- Carries the pivot of an over-centre door latch on the side wall of a sealed outdoor box. The wall may not be pierced.
- Datum: the flange's front face (y = 0, y to the back) and the inner face of a T-slot on the wall (x = 0, x outward).
- The slot is 22 mm wide and 2.5 mm deep, with a mouth 16.4 mm wide. It is open to the back and ends at the 4 mm flange; it runs to y = 16. The flange is notched 16.4 mm wide from x = 4.2 outward, with a rebate 1.2 mm deep and 0.8 mm wide in its front at the notch's inner end. The flange's edge is at x = 7.8.
- Lever pivot at x = 12.3, y = 5, on a 2.5 mm rivet. The lever's cheeks are 20 mm apart inside, and its web's inner face is 5.1 mm from the pivot.
- The shut lever must stop with its free end leaning 6 degrees outward.
- Pull at the pivot: up to 240 N, towards the front and 28 degrees inward.
- 40,000 a year, outdoors.

The pull always points to the front and the slot is closed there by the flange, so I let the base slide in from behind. The load then seats it. A 1 mm lug, hot-staked into the flange's rebate, only keeps it from sliding back. The model shows the lug as staked: it reaches 0.8 mm past the notch's inner end and could not slide in like that. The mould must be cut from the model with `staked = False`, where the lug stands upright and passes the notch.

It is moulded in PC-ABS V0, drawn along the pivot. That way the tee, neck and lever stop need no slides. The tee is a few hundredths oversize, to sit without rattle.

The head is 19.4 mm wide, 0.3 mm clear of each cheek, and its sloping pad stops the lever at 6 degrees. Solid, it would sink and cool slowly, so it is cored from both ends to a 2.4 mm middle web. The neck remains 12 mm deep and 16 mm wide round the core: 240 N at 10 mm gives about 7 MPa. The rivet hole opens from 2.6 to 2.8 mm outward, as draft for its core pins.

The model, in build123d:

```python
"""Latch base.

The origin is on the lever's pivot, midway between the cheeks: x outward, y to the back, z along the pivot.
The brief's datum lies at x = -12.3, y = -5. HALF_W, EDGE, LATCH_X, NECK_X and TEE_X count from the box's middle.
"""

from math import cos, radians, tan
from build123d import *

HALF_W = 114
FLANGE, FLANGE_T = 11, 4
EDGE = HALF_W + FLANGE
LATCH_X = 129.5
LATCH_Y = 5
NECK_X = 121.6
NECK_W = 16
TEE_X, TEE_T, TEE_W, SEAT_END = 117.2, 2.5, 22, 16
STAKE = 1  # the neck's end is hot-staked so far into a rebate of the flange
LEVER_T = 1
LEVER_W = 22
LEVER_TOP = 6.1
RIVET_HOLE = 2.7
LEVER_SHUT = 6
TAPER = 0.6
UP = (Align.CENTER, Align.CENTER, Align.MIN)
CUT = Mode.SUBTRACT


def span(x0, x1, y0, y1, mode=Mode.ADD):
    """A rectangle between its edges, in the open sketch."""
    return Polygon((x0, y0), (x1, y0), (x1, y1), (x0, y1), align=None, mode=mode)


staked = True  # as fitted; False gives the lug as moulded

pad = LEVER_TOP - LEVER_T
with BuildPart() as base:
    with BuildSketch():  # head, with the pad that stops the shut lever
        Polygon((EDGE + 0.2 - LATCH_X, 0.2 - LATCH_Y), (pad / cos(radians(LEVER_SHUT)) + (0.2 - LATCH_Y) * tan(radians(LEVER_SHUT)), 0.2 - LATCH_Y),
                Vector(pad, 9.7).rotate(Axis.Z, -LEVER_SHUT), (EDGE + 0.2 - LATCH_X, SEAT_END - LATCH_Y), align=None)
        fillet(vertices().group_by(Axis.Y)[0].sort_by(Axis.X)[-1], pad - 0.1)
    extrude(amount=LEVER_W / 2 - LEVER_T - 0.3, both=True, taper=TAPER)
    chamfer(base.faces().filter_by(Axis.Z).edges(), 0.4)  # clears the lever's bends
    with BuildSketch(), Locations((-LATCH_X, -LATCH_Y)):  # neck
        Polygon((NECK_X, 0.2), (EDGE + 1, 0.2), (EDGE + 1, SEAT_END), (TEE_X + 1, SEAT_END), (TEE_X + 1, FLANGE_T), (NECK_X, FLANGE_T), align=None)
    extrude(amount=NECK_W / 2, both=True, taper=TAPER)
    with BuildSketch(), Locations((NECK_X - LATCH_X, 0.2 - LATCH_Y)):  # lug: staked, it lies in the rebate; as moulded, it stands upright
        span(*(-STAKE, STAKE, 0, STAKE) if staked else (0, STAKE, -STAKE, STAKE))
    extrude(amount=NECK_W / 2, both=True, taper=TAPER)
    with BuildSketch(), Locations((-LATCH_X, -LATCH_Y)):  # tee, tight in its slot and drawn against the flange
        span(TEE_X - 0.05, TEE_X + TEE_T + 0.13, FLANGE_T - 0.04, SEAT_END)
    extrude(amount=TEE_W / 2 + 0.04, both=True, taper=TAPER)
    for side in (-1, 1):  # cored from both ends
        with BuildSketch(Plane.XY.offset(side * 1.2)):
            Polygon((-6, -2.8), (-3.2, -2.8), (-3.2, 3.4), (2.8, 3.4), (2.8, 7.6), (-8.8, 7.6), (-8.8, 1.6), (-6, 1.6), align=None)
        extrude(amount=side * LEVER_W / 2, taper=-TAPER, mode=CUT)
        Cone(RIVET_HOLE / 2 - 0.05, RIVET_HOLE / 2 + 0.07, LEVER_W / 2, rotation=(90 - 90 * side, 0, 0), align=UP, mode=CUT)

result = base.part
```
